The outer end of a wheel's hub is open, and a cover must keep spray and soil out of the mechanism yet come off with a screwdriver for service. It fits a ring with a 158 mm bore whose edge is 3.8 mm thick; measured outwards from that edge's outer face, the mechanism reaches 3.5 mm, the wheel's outermost plane lies at 7.2 mm, and pegs stand round the opening with their inner sides at 84.4 mm radius; a cord 1.5 mm thick runs round these inner sides, on the ring's face. A foam seal 5 mm thick goes between cover and edge, and four covers are needed a year.

Screws would need threads in a crowded ring, so the cap snaps in. Acetal suits this: it is springy, slides well and ignores water. At four a year it is turned from bar, and milled to leave the snaps.

The lid is 3 mm thick and ends flush with the wheel's outermost plane, so nothing sticks out to catch. Its underside clears the mechanism by 0.7 mm. At 164 mm across it covers the edge and stays 2.4 mm inside the pegs, and 0.9 mm inside their cord.

A skirt with a wall of only 1.4 mm reaches through the bore. On it stand four barbs, each 16 mm wide, which hook 0.6 mm behind the edge. A barb all round would have to squeeze the whole skirt at once; four short ones can be pressed in one after another. Their sloped backs let a screwdriver under the rim lift them out again. The lid squeezes the foam from 5 to 4.2 mm, which seals the joint and keeps the barbs seated.

The part in FreeCAD (millimetres):

```python
"""Hub cap. Four short barbs on a thin skirt go in one by one, at 30 N each; a screwdriver under the rim lifts them over their 45 degree ramps.
z runs outward from the wheel's middle; the outer face of the ring's edge lies at z = 44.8."""

import FreeCAD as App
import Part
from FreeCAD import Vector

RIM_HALF = 41
CLAMP_Z = (46, 52)
SPOKE_BORE_R = 79
CAP_R, CAP_T = 82, 3
CAP_BORE_R = 77.5
CAP_FOOT = 37
CAP_BARB = 0.6
CAP_BARB_W = 16
CAP_BARBS = 4

CAP_NECK_R, CAP_CATCH, CAP_INSIDE = SPOKE_BORE_R - 0.1, RIM_HALF + 0.1, CLAMP_Z[1] - CAP_T
CAP_BARB_R, CAP_RAMP = SPOKE_BORE_R + CAP_BARB, CAP_BARB + 0.1

# Half section as (radius, height), with the skirt at full barb radius up to the rim
HUB_CAP = [(0, CAP_INSIDE), (CAP_BORE_R, CAP_INSIDE), (CAP_BORE_R, CAP_FOOT), (CAP_NECK_R - 0.3, CAP_FOOT),
           (CAP_BARB_R, CAP_CATCH - CAP_RAMP - 0.6), (CAP_BARB_R, CAP_INSIDE), (CAP_R, CAP_INSIDE),
           (CAP_R, CLAMP_Z[1] - 1), (CAP_R - 1, CLAMP_Z[1]), (0, CLAMP_Z[1])]
points = [Vector(r, 0, z) for r, z in HUB_CAP]
section = Part.Face(Part.makePolygon(points + points[:1]))
cap = section.revolve(Vector(0, 0, 0), Vector(0, 0, 1), 360)

# Turn the skirt down to the neck, except for the barbs under their 45 degree ramps
foot = Vector(0, 0, CAP_FOOT)
skirt_h = CAP_INSIDE - CAP_FOOT
ramp_h = CAP_CATCH - CAP_FOOT
waste = Part.makeCylinder(CAP_R, skirt_h, foot).cut(Part.makeCylinder(CAP_NECK_R, skirt_h, foot))
ramp = Part.makeCone(CAP_NECK_R + ramp_h, CAP_NECK_R - 1, ramp_h + 1, foot)
for k in range(CAP_BARBS):
    barb = Part.makeBox(CAP_BARB_W, CAP_BARB_W, skirt_h,
                        Vector(CAP_NECK_R - CAP_BARB_W / 2, -CAP_BARB_W / 2, CAP_FOOT))
    barb.rotate(Vector(0, 0, 0), Vector(0, 0, 1), k * 360 / CAP_BARBS)
    waste = waste.cut(barb.common(ramp))

result = cap.cut(waste).removeSplitter()
Part.show(result)
```
